- Load deck of a rack-lifting robot: 150 kg rests on it, and racks slide off and on, so its top must be flush.
- Datum: on the body's centre line, 365 astern of the trim's front and 360 ahead of its rear; x across, y astern.
- Body outline with trim: 504 x 725, bowed front, round corners. An edge trim takes 10 mm all round.
- Lift blocks below: M5 threads in groups of four, 27 by 37, centred at (±119, -136) and (±185, 157); two 5 mm dowels stand up 4 mm at (±156, 50).
- Screen mast on top: M5 screws at (±86, -332) and (±86, -307), M4 at (±86, -284). A shove pulls 1.0 kN on each front screw.
- A plug socket, 44 x 12, comes up at (0, -315).
- Below, M4 screws hold a bellows at (±188, -270, -135, 5 and 268) and a stiffener at (0 and ±117, 157).
- The robot has a tight mass limit. 300 a year.

Mass decides the material: at this area 8 mm of aluminium weighs about 7 kg, and the same plate in steel some 14 kg more. I laser cut it from 6061-T6, then countersink, tap and powder coat it.

With 1,500 N in the middle of the 293 mm between front and rear blocks, bending gives 110 N m over 5,160 mm3, about 21 MPa. Threads need the thickness more than strength does. The mast's M5 screws get 7 mm of thread for their 1.0 kN.

All sixteen lift screws are countersunk, so nothing catches a rack. The dowel holes are blind for the same reason: 5.2 mm wide and 4.5 deep from below, with 1.9 mm left over the drill's point. They let the deck drop into place before any screw goes in.

The socket's opening is 46 x 14, 1 mm clear all round. Bellows and stiffener screw into M4 threads from below. Every hole through the plate takes a screw or the socket: a spare M4 hole, at (0, -135) for instance, would let dirt fall through onto the lift.

The part in CadQuery (millimetres):

```python
"""Deck plate."""

import math

import cadquery as cq


def both(*points):
    """The points on the robot's right, then their mirror images on its left."""
    return [(side * x, *rest) for side in SIDES for x, *rest in points]


def grid(x, y, across, along):
    """The corners of a rectangle about x, y."""
    return [(x + i * across / 2, y + k * along / 2) for i in SIDES for k in SIDES]


SIDES = -1, 1
CLEAR = {3: 3.4, 4: 4.5, 5: 5.5, 6: 6.6, 8: 9}  # clearance holes
DRILL_POINT = 0.3
HALF_W, FRONT, REAR, CORNER_R, BOW_R = 250, -363, 358, 76, 1200
DECK_T = 8
FIXED_Y, TRACK_Y, CLUSTER_OUT, CLUSTER_IN, CLUSTER = 157, -136, 185, 119, (27, 37)
DOWELS = both((156, 50))
DOWEL_HOLE = (5.2, 4.5)
DECK_INSET = 8
DECK_BOLTS = [p for x, y in both((CLUSTER_IN, TRACK_Y), (CLUSTER_OUT, FIXED_Y)) for p in grid(x, y, *CLUSTER)]
BELLOWS_BOLTS = both((188, -270), (188, -135), (188, 5), (188, 268))
RIB_BOLTS = [(x, FIXED_Y) for x in (-117, 0, 117)]
MAST_SOCKET_Y = -315
MAST_SOCKET = (44, 12, 16)
MAST_FRONT = -346
FOOT_BOLT_X = 86
FOOT_SLOTS = both((FOOT_BOLT_X, MAST_FRONT + 14), (FOOT_BOLT_X, MAST_FRONT + 39))
FOOT_HOLES = both((FOOT_BOLT_X, MAST_FRONT + 62))


def plan(inset, thickness):
    """The body's outline: straight flanks and rear, a bowed front, round corners."""
    half_w, rear = HALF_W - inset, REAR - inset
    shoulder = FRONT + BOW_R - math.sqrt((BOW_R - inset) ** 2 - half_w**2)
    return (
        cq.Workplane("XY")
        .moveTo(-half_w, shoulder)
        .threePointArc((0, FRONT + inset), (half_w, shoulder))
        .lineTo(half_w, rear)
        .lineTo(-half_w, rear)
        .close()
        .extrude(-thickness)
        .edges("|Z")
        .fillet(CORNER_R - inset)
    )


def blind_hole(d, depth):
    """What a twist drill takes out, from z = 0 upward."""
    return (
        cq.Workplane("XZ")
        .polyline([(0, 0), (d / 2, 0), (d / 2, depth), (0, depth + DRILL_POINT * d)])
        .close()
        .revolve(360, (0, 0, 0), (0, 1, 0))
    )


# the mast's socket stands up through it
socket = (
    cq.Workplane("XY", origin=(0, MAST_SOCKET_Y, 0))
    .rect(MAST_SOCKET[0] + 2, MAST_SOCKET[1] + 2)
    .extrude(-DECK_T)
    .edges("|Z")
    .fillet(4)
)

plate = (
    plan(DECK_INSET + 0.1, DECK_T)
    .cut(socket)
    .pushPoints(BELLOWS_BOLTS + RIB_BOLTS + FOOT_HOLES)
    .hole(4)
    .pushPoints(FOOT_SLOTS)
    .hole(5)
    .pushPoints(DECK_BOLTS)
    .cskHole(CLEAR[5], 2 * 5.6, 90)
)
for x, y in DOWELS:
    plate = plate.cut(blind_hole(*DOWEL_HOLE).translate((x, y, -DECK_T)))

result = plate
```
